- Stiffens a boat's hatch lid lengthwise, and centres the lid as it is lowered.
- Datum: the lid's middle and its underside.
- Lid: 5052 aluminium, 400 x 760 x 4 mm. Two of these parts go below it, 66 mm each side of the middle line.
- Landing: a 5 mm ledge whose opening is 716 mm long, with its top 4 mm below the lid. The lid may shift 1.5 mm at most each way.
- Two cross ribs, 5 mm thick and 45 mm deep, pass at 250 mm each side of the middle.
- Load: 5 kPa on the lid, so 1 N per millimetre of rib.
- Four per boat, 160 a year.

The rib is a 5 mm strip of 5052-H32 on edge, laser cut and welded to the lid. It is 713 mm long, so its ends stop 1.5 mm short of the landing and locate the lid.

The first 14 mm of each end are upright, which reaches 5 mm below the landing. From there the ends slope in by 20 mm, to guide the lid into its opening.

At 45 mm deep the middle sees 64 N m, or 38 MPa. Slots 5.2 mm wide and 22.5 mm deep, open toward the lid, let the cross ribs pass at the same depth. They are the weak section: 33 N m on the remaining half gives 78 MPa with no help from the lid, just under the 90 or so of weld-softened 5052.

The model, in CadQuery:

```python
"""Bay rib: x runs along the lid from its middle, y down from the lid's underside, and z across from the rib's own middle plane."""

import cadquery as cq

SIDES = (1, -1)  # starboard, port
HATCHES = {  # width, length, latches as x, y and the way that the cam points
    "Jet": (370, 1200, [(s * 100, y, 90 - 90 * s) for y in (-305, 305) for s in SIDES]),
    "Tank": (370, 780, [(s * 100, 0, 90 - 90 * s) for s in SIDES]),
    "Battery": (490, 690, [(0, s * 260, 90 * s) for s in SIDES]),
    "Bay": (400, 760, [(0, s * 316, 90 * s) for s in SIDES] + [(s * 115, 0, 90 - 90 * s) for s in SIDES]),
}
RIB_H, RIB_T, RIB_PLAY, RIB_PILOT, RIB_LEAD = 45, 5, 1.5, 14, 20  # the ribs' ends locate the lid in its landing
RIBS = {  # two ribs along each lid and two across it, so far off its middle
    "Jet": (("Long", 55), ("Narrow cross", 450)),
    "Tank": (("Middle", 55), ("Narrow cross", 300)),
    "Battery": (("Short", 150), ("Wide cross", 215)),
    "Bay": (("Bay", 66), ("Bay cross", 250)),  # the end latches' short cams turn between the ribs
}
LANDING_IN = 22
name = "Bay"
crosswise = False

half, crossing = HATCHES[name][not crosswise] / 2 - LANDING_IN - RIB_PLAY, RIBS[name][not crosswise][1]
side = [(half, 0), (half, RIB_PILOT), (half - RIB_LEAD, RIB_H)]

slots = (
    cq.Workplane("XY")
    .pushPoints([(s * crossing, RIB_H * crosswise) for s in SIDES])
    .rect(RIB_T + 0.2, RIB_H)
    .extrude(RIB_T, both=True)
)
result = (
    cq.Workplane("XY")
    .polyline(side + [(-x, y) for x, y in side[::-1]])
    .close()
    .extrude(RIB_T / 2, both=True)
    .cut(slots)
)
```
